This panel closes part of the bench end of a robot pianist and carries everything that plugs in or is pressed. It stays on the frame for good.

Datum: floor level at the middle of the bench end, x toward the piano. The panel spans x -238.5 to -45 and reaches height 498.5. A 30 mm frame post backs its outer edge, and 30 mm rails its top and bottom. The edge at x -45 has nothing behind it, and a removable cover starts 1 mm beyond.

It must take:
- a C14 mains inlet with switch, body 27 x 47, screws 40 apart
- an emergency stop with a 40 mm head and a reset button, both for 22 mm holes
- a 16 mm round socket
- an 80 mm fan, holes on 71.5 square
- two cable clips with M4 screws
- an M4 earth stud

People hit the stop hard. Fingers must not reach the fan. Indoors; ten a year.

The free edge decides the shape. A flat 1.5 mm sheet would give when someone hits the stop, so that edge is folded in by 20 mm. The flange runs from height 32 to 466.5, which keeps it 2 mm clear of both rails. The panel is laser-cut, folded, welded to post and rails and powder-coated with the frame.

The mains inlet sits low at (-80, 70), and stop and reset are at height 410, near the top of the panel. They are 60 apart, which leaves 25 mm between the stop's head and the reset's bezel. The socket is at (-165, 295), and the clip screws run down x -113.

The fan's grille is nine slots, 4 wide and 8 apart, inside a 74 mm circle: about 2,100 mm² of opening. The blades turn about 7 mm behind the panel's face, and behind slots of up to 4 mm ISO 13857 asks for only 2 mm. Seven slots of 5 mm would open about 2,200 mm², but a fingertip could reach the fan: behind slots of 4 to 6 mm the standard asks for 10 mm. Outline, grille and flange are chamfered 0.3. The fixing holes stay square-edged, as the clinched earth stud needs.

The part in CadQuery (millimetres):

```python
"""Connection panel, drawn lying on its outer face: x as on the bench end, y is the height above the floor, z points into the bench."""

import math
import cadquery as cq

BENCH_DEPTH = 480
BENCH_H = 500
SHEET_T = 1.5
SHEET_BEND = 2
EDGE_BREAK = 0.3  # on both faces of the sheets' cut edges
BOX = 30
FRAME_X = BENCH_DEPTH / 2 - SHEET_T
FRAME_H = BENCH_H - SHEET_T
CLEARANCE = {3: 3.4, 4: 4.5, 5: 5.5, 8: 9}
STUD_D = 4
PANEL_JOINT, PANEL_FLANGE, FLANGE_GAP = -45, 20, 2  # the far end: a welded connection panel carries all that is wired, and the service panel beside it comes off
EARTH_AT = {"panel": (-70, 150), "plate": (-125, 275), "skin": (50, 130), "front": (330, 120)}
INLET_AT, STOP_AT, RESET_AT, SOCKET_AT, FAN_AT = (-80, 70), (-155, 410), (-95, 410), (-165, 295), (-140, 160)  # on the connection panel: x and height
P_CLIP_REACH = 8
LOOM_D, PANEL_CLIPS = 8, [(-125, z) for z in (335, 255)]
INLET_CUT, INLET_SCREWS, STOP_HOLE, SOCKET_HOLE, FAN_PITCH = (27.5, 47.5), 40, 22.3, 16.2, 71.5  # IEC 60320 C14, 22 mm button, GX16, 80 mm fan
GRILLE_W, GRILLE_PITCH = 4, 8  # the fan's slots; through wider ones a fingertip reaches the blades
SIDES = (-1, 1)  # the two signs, for holes on either side of a middle


def fan_screws():
    return [(FAN_AT[0] + i * FAN_PITCH / 2, FAN_AT[1] + j * FAN_PITCH / 2) for i in SIDES for j in SIDES]


def inlet_screws():
    return [(INLET_AT[0] + i * INLET_SCREWS / 2, INLET_AT[1]) for i in SIDES]


def clip_screws(clips):
    return around((LOOM_D / 2 + P_CLIP_REACH, 0), clips)


PANEL_FLAT, FLANGE_ENDS = PANEL_JOINT - SHEET_BEND - SHEET_T, (BOX + FLANGE_GAP, FRAME_H - BOX - FLANGE_GAP)


def around(at, offsets):
    return [(at[0] + x, at[1] + y) for x, y in offsets]


corner = SHEET_BEND + 1
flange = (  # stiffens the free edge
    cq.Workplane("XZ", origin=(0, FLANGE_ENDS[0], 0))
    .moveTo(PANEL_FLAT - 1, 0)
    .lineTo(PANEL_FLAT, 0)
    .tangentArcPoint((PANEL_JOINT, SHEET_BEND + SHEET_T), relative=False)
    .lineTo(PANEL_JOINT, PANEL_FLANGE)
    .lineTo(PANEL_JOINT - SHEET_T, PANEL_FLANGE)
    .lineTo(PANEL_JOINT - SHEET_T, SHEET_BEND + SHEET_T)
    .tangentArcPoint((PANEL_FLAT, SHEET_T), relative=False)
    .lineTo(PANEL_FLAT - 1, SHEET_T)
    .close()
    .extrude(-(FLANGE_ENDS[1] - FLANGE_ENDS[0]))
    .faces("<Y or >Y or <X or >Z")
    .edges()
    .filter(lambda edge: not math.isclose(edge.Length(), SHEET_T, abs_tol=1e-4))
    .chamfer(EDGE_BREAK)
)

panel = (
    cq.Workplane("XY")
    .moveTo(-FRAME_X, 0)
    .rect(PANEL_FLAT + FRAME_X, FRAME_H, centered=False)
    .extrude(SHEET_T)
    .edges("|Z and <X")
    .fillet(corner)
)
for row in range(-4, 5):  # the fan's grille
    panel = (
        panel.pushPoints([(FAN_AT[0], FAN_AT[1] + row * GRILLE_PITCH)])
        .slot2D(2 * math.sqrt(37 ** 2 - (row * GRILLE_PITCH) ** 2), GRILLE_W)
        .cutBlind(SHEET_T)
    )
panel = panel.faces("<Z or >Z").edges().chamfer(EDGE_BREAK).union(flange)

inlet = cq.Sketch().rect(*INLET_CUT).vertices().fillet(1).reset()
panel = panel.pushPoints([INLET_AT]).placeSketch(inlet).cutBlind(SHEET_T)
for places, d in ((inlet_screws(), CLEARANCE[3]), (fan_screws() + clip_screws(PANEL_CLIPS), CLEARANCE[4]), ([STOP_AT, RESET_AT], STOP_HOLE), ([SOCKET_AT], SOCKET_HOLE),
                  ([EARTH_AT["panel"]], STUD_D)):
    panel = panel.pushPoints(places).circle(d / 2).cutBlind(SHEET_T)

result = panel
```
